On our crawler's wire feeder, an insulating plate has to stand 24 mm off an aluminium post. Three spacers hold it there, 450 a year in all.

They sit on a 21 mm radius about the shaft, evenly spaced, and an M5 screw runs through each one from the plate into the motor behind the post. The shaft is 12 mm thick and turns in the middle. Assume 5 kN of tension in each screw. The wire can push back with 175 N along a line 50 mm from the post, which the three spacers have to resist without rocking. There is some dust and spatter about.

The spacer works in compression between two flat faces, so it is a plain turned sleeve, 24 mm long with square ends. 6061-T6 is strong enough and light; it is tumbled and anodised.

The bore is 5.5 mm, clearance for M5. The outside is 12 mm, which leaves 84 mm² of metal at the chamfered ends: 5 kN of screw tension is 60 MPa. It also stays 9 mm clear of the turning shaft.

The wire's push tips the plate with 175 N × 50 mm = 8.8 N m. Across the 36 mm between two spacers that changes their load by about 240 N, far below the screw tension, so the joint stays closed. Both ends of the bore have a 0.3 mm chamfer to help the screw in.

The model, in FreeCAD:

```python
"""Standoff."""

import FreeCAD as App
import Part
from FreeCAD import Vector

STANDOFF = 24
STANDOFF_D = 12
CLEARANCE = {3: 3.4, 4: 4.5, 5: 5.5, 6: 6.6}


def turned(*corners):
    """Revolves (radius, z) corners about z."""
    points = [Vector(r, 0, z) for r, z in corners]
    profile = Part.Face(Part.makePolygon(points + points[:1]))
    return profile.revolve(Vector(0, 0, 0), Vector(0, 0, 1), 360)


def sleeve(bore, outside, length, lead=0.3):
    """A ring on z = 0 with its bore chamfered at both ends."""
    a, b = bore / 2, outside / 2
    return turned((a + lead, 0), (b, 0), (b, length), (a + lead, length), (a, length - lead), (a, lead))


standoff = sleeve(CLEARANCE[5], STANDOFF_D, STANDOFF)

result = standoff
Part.show(result)
```
